When a vehicle is lifted off its sprung wheels, each wheel arm must be caught after 15 mm of drop. Take the underside of the arm at ride height, on the spring's vertical axis, as datum. The catching piece is a bought rubber buffer, 20 mm across and 20 high, with an M6 stud, standing under the arm on that axis. Beside the arm, 43 mm from the axis, is the flat face of a welded steel tower that ends 27 mm below the datum. It has two 6.6 mm holes, 26 mm apart and 15 mm below the datum, with room for screw heads only on its far side. The arm is fitted and removed from below. A dropping wheel hits with about 400 N, in wet and dirt; the yearly need is 80.

Since the arm comes out downward, the stop sits in its way and has to unscrew. I make it an L of 6 mm S235, laser-cut, folded once and zinc-plated.

The buffer's height plus 15 mm of travel puts its seat 35 mm below the arm. The seat reaches from the tower to 14 mm past the spring's axis, with its free corners rounded to 12 mm. An impact of 400 N acts 40 mm from the middle of the upright leg. That makes 16 N m, or 70 MPa where the two screw holes leave 38 mm of its 50 mm width.

Screws can only come from the tower's far side, so both holes in the upright leg are tapped M6, and nobody has to hold a nut beside the buffer. The seat is tapped M6 as well, and the buffer's stud screws straight in.

CAD program (build123d, mm):

```python
"""Droop stop. About the spring's axis; +y points at the tower. z = 0 is the floor, 145 below the arm's underside at ride height."""

from build123d import *

STEP_Z = 143
SHEET_T = 2
BUFFER_H = 20
TUBE = 40
FRAME_LOW = STEP_Z + SHEET_T
RAIL_Y = 195
RAIL_OUT = RAIL_Y + TUBE / 2
WHEEL_Y = 337
FORK_SPAN = 106
ARM_Y = WHEEL_Y - FORK_SPAN / 2 - TUBE / 2
TOWER_T = 6
BUFFER_GAP = 15
DROOP_W, DROOP_SCREWS, DROOP_SCREW_Z = 50, 26, 130
SIDES = (-1, 1)
HIGH = (Align.CENTER, Align.CENTER, Align.MAX)
X, Y, Z = Vector(1, 0, 0), Vector(0, 1, 0), Vector(0, 0, 1)


def at(x, y, z, axis=Z):
    """A place whose +z is the given axis: a screw's head lies on it, a hole goes in under it."""
    return Location(Plane((x, y, z), x_dir=Y if abs(axis.X) > 0.9 else X, z_dir=axis))


def holes(places, diameter, depth):
    with Locations(*places):
        Cylinder(diameter / 2, depth, align=HIGH, mode=Mode.SUBTRACT)


def outline(*corners):
    """A face through corners (x, y), or (x, y, radius) where they are rounded."""
    points = [c[:2] for c in corners]
    turning = sum(a[0] * b[1] - b[0] * a[1] for a, b in zip(points, points[1:] + points[:1]))
    with BuildSketch() as face:
        Polygon(*(points if turning > 0 else points[::-1]), align=None)
        for x, y, radius in (c for c in corners if len(c) > 2):
            fillet(face.vertices().sort_by_distance((x, y, 0))[0], radius)
    return face.sketch


def bent(path, thickness, radius=None):
    """The section of a bent sheet that lies to the left of path; the inside radius is one thickness unless given."""
    radius = radius or thickness
    points = [Vector(p) for p in path]
    runs = [(b - a).normalized() for a, b in zip(points, points[1:])]
    lefts = [Vector(-run.Y, run.X) for run in runs]
    near, far = [path[0]], [tuple(points[0] + lefts[0] * thickness)[:2]]
    for point, a, b in zip(points[1:], lefts, lefts[1:]):
        other, turns_left = point + (a + b) * thickness / (1 + a.dot(b)), a.cross(b).Z > 0
        near.append((point.X, point.Y, radius + thickness * turns_left))
        far.append((other.X, other.Y, radius + thickness * (not turns_left)))
    return outline(*near, path[-1], tuple(points[-1] + lefts[-1] * thickness)[:2], *far[::-1])


DROOP_SCREW_PLACES = [at(s * DROOP_SCREWS / 2, ARM_Y - RAIL_OUT, DROOP_SCREW_Z, Y) for s in SIDES]

face, seat = ARM_Y - RAIL_OUT - TOWER_T, FRAME_LOW - BUFFER_GAP - BUFFER_H
with BuildPart() as stop:
    extrude(Plane.YZ * bent([(-14, seat - TOWER_T), (face, seat - TOWER_T), (face, FRAME_LOW - 3)], TOWER_T), DROOP_W / 2, both=True)
    fillet(stop.edges().filter_by(Axis.Z).group_by(Axis.Y)[0], 12)
    holes([Pos(0, 0, seat)], 6, TOWER_T)
    holes(DROOP_SCREW_PLACES, 6, 2 * TOWER_T)

result = stop.part
```
